Two nine-pin and one 15-pin D-sub connectors, on a common circuit board, need a housing at the side of a small laboratory stage, with their mating faces upward and six thin cables leaving at the back. It is fixed to the base's side face, which runs from 1.2 to 8.7 mm above the chamber lid; measured outward from that face, a rocking plate reaches 6.5 mm, from 10 mm above the lid, and from 22.5 mm behind the port's axis a slide reaches 11.5 mm and comes down to 19 mm. The base's side face has two M3 threads, 4.5 mm deep, 12 mm in front of the port's axis and 8 mm behind it, and two 3 mm dowels that stand out 5 mm, 22 mm in front and 52 mm behind; all lie 5.2 mm above the lid. The connectors' screw posts are 25 and 33.3 mm apart and 5.5 mm high, and mated flanges should lie 6.7 mm apart. Plugs are pushed in by hand, the board must stay accessible, and the yearly need is 30.

Plugging pushes on the roof and the fixing is low at one side, so the box should be stiff. I mill it from a block of aluminium 6061; at 30 a year a die-cast housing would never repay its tool.

A low foot reaches under the rocking plate to the base and is screwed there from inside. The body starts 10 mm out, 3.5 mm clear of that plate. Where the slide comes down, the inner side is stepped back to 16.5 mm above a height of 18.2 mm.

The roof is 1.2 mm thick, because 5.5 mm posts on it then hold the mated flanges 6.7 mm apart. Its cut-outs clear the plugs' shells.

The box is hollowed from below and open at the outer side, where a cover gives access to the board. The end walls are 6.5 mm thick and take the cover's M3 threads. The rear one has a 12 mm cable hole with a 4 mm gap below it, so cables go in with their plugs on.

The part in build123d (millimetres):

```python
"""Connector box.

Places are measured from the port's axis, at 10.2 above the chamber lid: x outward, y to the back, z up.
The finished part's own origin is the foot's lower front corner on the base's side face, at (29.5, -27.5, -9).
"""

import math
from typing import NamedTuple
from build123d import *

LEFT = (-1, 0, 0)
RIGHT = (1, 0, 0)
FORTH = (0, -1, 0)
DOWN = (0, 0, -1)
SIDES = (-1, 1)
PITCH = {2: 0.4, 2.5: 0.45, 3: 0.5, 4: 0.7}
CLEARANCE = {2: 2.4, 2.5: 2.9, 3: 3.4, 4: 4.5}  # ISO 273 medium
COUNTERBORE = {2: 4.4, 2.5: 5, 3: 6, 4: 7.6}
DOWEL_D = 3
DOWEL_HOLE = 6
SLOT_PLAY = 0.5  # for slotted holes only; this part has none, as its dowel holes are round and have play
R_MID = 3.2
R_LARGE = 5.5
BASE_TOP, BASE_T = -1.5, 7.5
BASE_RIGHT = 29.5
BOX_X0, BOX_X1, BOX_Y0, BOX_Y1, BOX_TOP = 39.5, 77, -27.5, 65, 27
BOX_STEP_X, BOX_STEP_Y, BOX_STEP_Z, FOOT_R = 46, 19, 8, 2
BOX_WALL, BOX_END, BOX_ROOF, BOX_LIP = 2.5, 6.5, 1.2, 3
BOX_SCREW_Y, BOX_DOWEL_Y, BOX_SCREW_Z, BOX_DOWEL_PLAY = (-12, 8), (-22, 52), -5, 0.3
COVER_T = COVER_R = 1
COVER_SCREW_Y = (-23.5, 61)
COVER_SCREW_Z = 7
GROMMET_AT = (61, 0)
GROMMET_D = 12
LAY_IN_W = 4  # a gap under the grommet, through which a cable goes in with its plug on
DSUB_PLAY = 0.5
DSUB = {9: dict(posts=25, flange=30.8, shell=(17.9, 9.3), rise=6, plug=(17.9, 9.3)),  # the cut-out clears the plug's shell, which goes over the socket's
        15: dict(posts=33.3, flange=39.1, shell=(24.7, 7.9), rise=6.2, plug=(26.2, 9.3))}
DSUB_AT = {"swing": (52, -5.3, 9), "lift": (68.5, 40, 9), "sensors": (68.5, -1.1, 15)}
BOX_AT = (BASE_RIGHT, BOX_Y0, BASE_TOP - BASE_T)


class Holes(NamedTuple):
    """A pattern of like holes: their mouths, the way they are drilled, and their sizes."""
    name: str
    mouths: list
    way: tuple
    d: float
    depth: float
    through: bool = False
    thread: float = 0
    thread_depth: float = 0
    reamed: bool = False
    bore_d: float = 0
    bore_depth: float = 0
    sink_d: float = 0
    slotted: bool = False  # the second hole of a pair is lengthened toward the first


def local(origin, *points):
    return [tuple(round(v - o, 3) for v, o in zip(point, origin)) for point in points]


def table(origin, *patterns):
    """The hole table of a piece, moved to its own origin."""
    return {h.name: h._replace(mouths=local(origin, *h.mouths)) for h in patterns}


def tapped(name, mouths, way, m, depth, through=False):
    core_depth = depth if through else round(depth + 1.5 * PITCH[m] + 0.1, 1)
    return Holes(name, mouths, way, m - PITCH[m], core_depth, through, m, depth)


def counterbored(name, mouths, way, m, depth, bore_depth):
    return Holes(name, mouths, way, CLEARANCE[m], depth, True, bore_d=COUNTERBORE[m], bore_depth=bore_depth)


def facing(point, way):
    """The place at a point whose -z runs the given way."""
    return Plane(origin=point, z_dir=-Vector(way)).location


def drill(holes):
    """Cuts a hole table into the part that is being built."""
    top = (Align.CENTER, Align.CENTER, Align.MAX)
    for h in holes.values():
        with Locations(*[facing(mouth, h.way) for mouth in h.mouths]):
            for d, depth in ((h.d, h.depth), (h.thread, h.thread_depth), (h.bore_d, h.bore_depth)):
                if d:
                    Cylinder(d / 2, depth, align=top, mode=Mode.SUBTRACT)
            if h.sink_d:
                Cone(h.d / 2, h.sink_d / 2, (h.sink_d - h.d) / 2, align=top, mode=Mode.SUBTRACT)
        if h.slotted:
            first, second = map(Vector, h.mouths)
            with BuildSketch(Plane(origin=second, x_dir=second - first, z_dir=h.way)) as slot:
                SlotCenterToCenter(2 * SLOT_PLAY, h.d)
            extrude(slot.sketch, amount=h.depth, mode=Mode.SUBTRACT)


def outline(*corners, origin=(0, 0), mode=Mode.ADD):
    """Adds a polygon to the open sketch; a corner (u, v, r) is rounded."""
    spots = [Vector(c[0] - origin[0], c[1] - origin[1]) for c in corners]
    face = Face(Wire.make_polygon(spots))
    for corner, spot in zip(corners, spots):
        if len(corner) == 3:
            face = face.fillet_2d(corner[2], [face.vertices().sort_by_distance(spot)[0]])
    add(face, mode=mode)


def block(origin, x, y, z, mode=Mode.ADD):
    with Locations(*local(origin, (min(x), min(y), min(z)))):
        Box(max(x) - min(x), max(y) - min(y), max(z) - min(z), align=Align.MIN, mode=mode)


def upright(y):
    """The sketch plane (x, z) at y; it extrudes toward the front."""
    return Plane.XZ.offset(-y)


def flat_xz(origin):
    return origin[0], origin[2]


def d_shape(length, width, r=2.5):
    """The outline of a D-sub shell: long side toward -x, flanks at 10 degrees."""
    lean = math.tan(math.radians(10))
    long = length / 2 + r * (1 / math.tan(math.radians(40)) - 1)
    outline((-width / 2, -long, r), (width / 2, width * lean - long, r), (width / 2, long - width * lean, r), (-width / 2, long, r))


BOX_LOW, BOX_INNER_X, BOX_SEAT_X = BASE_TOP - BASE_T, BOX_X0 + BOX_WALL, BOX_X1 - COVER_T
POSTS = [(x, y + s * DSUB[pins]["posts"] / 2, BOX_TOP) for x, y, pins in DSUB_AT.values() for s in SIDES]
BOX_HOLES = table(
    BOX_AT,
    Holes("jack posts", POSTS, DOWN, 3.2, BOX_ROOF, True),
    counterbored("base screws", [(BOX_INNER_X, y, BOX_SCREW_Z) for y in BOX_SCREW_Y], LEFT, 3, BOX_INNER_X - BASE_RIGHT, 3.8),
    tapped("cover screws", [(BOX_SEAT_X, y, COVER_SCREW_Z) for y in COVER_SCREW_Y], LEFT, 3, 7.5),
    Holes("dowels", [(BASE_RIGHT, y, BOX_SCREW_Z) for y in BOX_DOWEL_Y], RIGHT, DOWEL_D + BOX_DOWEL_PLAY, DOWEL_HOLE),
    Holes("grommet", [(GROMMET_AT[0], BOX_Y1, GROMMET_AT[1])], FORTH, GROMMET_D, BOX_END, True),
)
BOX_BEVEL = 1

ceiling, lip, floor = BOX_TOP - BOX_ROOF, BOX_TOP - BOX_LIP, BOX_LOW + COVER_T
near, far = BOX_Y0 + BOX_END, BOX_Y1 - BOX_END
room = [(BOX_STEP_X + BOX_WALL, far, R_LARGE), (BOX_STEP_X + BOX_WALL, BOX_STEP_Y - BOX_WALL), (BOX_INNER_X, BOX_STEP_Y - BOX_WALL, R_LARGE), (BOX_INNER_X, near, R_LARGE)]
with BuildPart() as box:
    with BuildSketch(upright(BOX_Y1 - BOX_Y0)):
        outline((BASE_RIGHT, BOX_LOW), (BOX_INNER_X, BOX_LOW), (BOX_INNER_X, floor), (BOX_SEAT_X - BOX_BEVEL, floor), (BOX_SEAT_X, floor + BOX_BEVEL), (BOX_SEAT_X, lip),
                (BOX_X1, lip), (BOX_X1, BOX_TOP), (BOX_X0, BOX_TOP), (BOX_X0, BASE_TOP, FOOT_R), (BASE_RIGHT, BASE_TOP), origin=flat_xz(BOX_AT))
    extrude(amount=BOX_Y1 - BOX_Y0)
    with BuildSketch(Plane.XY.offset(BOX_STEP_Z - BOX_LOW)):
        outline((BOX_X0, BOX_STEP_Y), (BOX_STEP_X, BOX_STEP_Y, R_LARGE), (BOX_STEP_X, BOX_Y1), (BOX_X0, BOX_Y1), origin=BOX_AT)
    extrude(amount=BOX_TOP - BOX_STEP_Z, mode=Mode.SUBTRACT)
    with BuildSketch():
        outline(*room, (BOX_X1, near), (BOX_X1, far), origin=BOX_AT)
    extrude(amount=lip - BOX_LOW, mode=Mode.SUBTRACT)
    with BuildSketch():
        outline(*room, (BOX_X1 - BOX_ROOF, near, R_MID), (BOX_X1 - BOX_ROOF, far, R_MID), origin=BOX_AT)
    extrude(amount=ceiling - BOX_LOW, mode=Mode.SUBTRACT)
    with BuildSketch(Plane.XY.offset(BOX_TOP - BOX_LOW)):
        for x, y, pins in DSUB_AT.values():
            with Locations((x - BASE_RIGHT, y - BOX_Y0)):
                d_shape(*[size + 2 * DSUB_PLAY for size in DSUB[pins]["plug"]], 2.5 + DSUB_PLAY)
    extrude(amount=-BOX_ROOF, mode=Mode.SUBTRACT)
    block(BOX_AT, [GROMMET_AT[0] + s * LAY_IN_W / 2 for s in SIDES], (far, BOX_Y1), (floor, GROMMET_AT[1]), Mode.SUBTRACT)
    drill(BOX_HOLES)

result = box.part
```
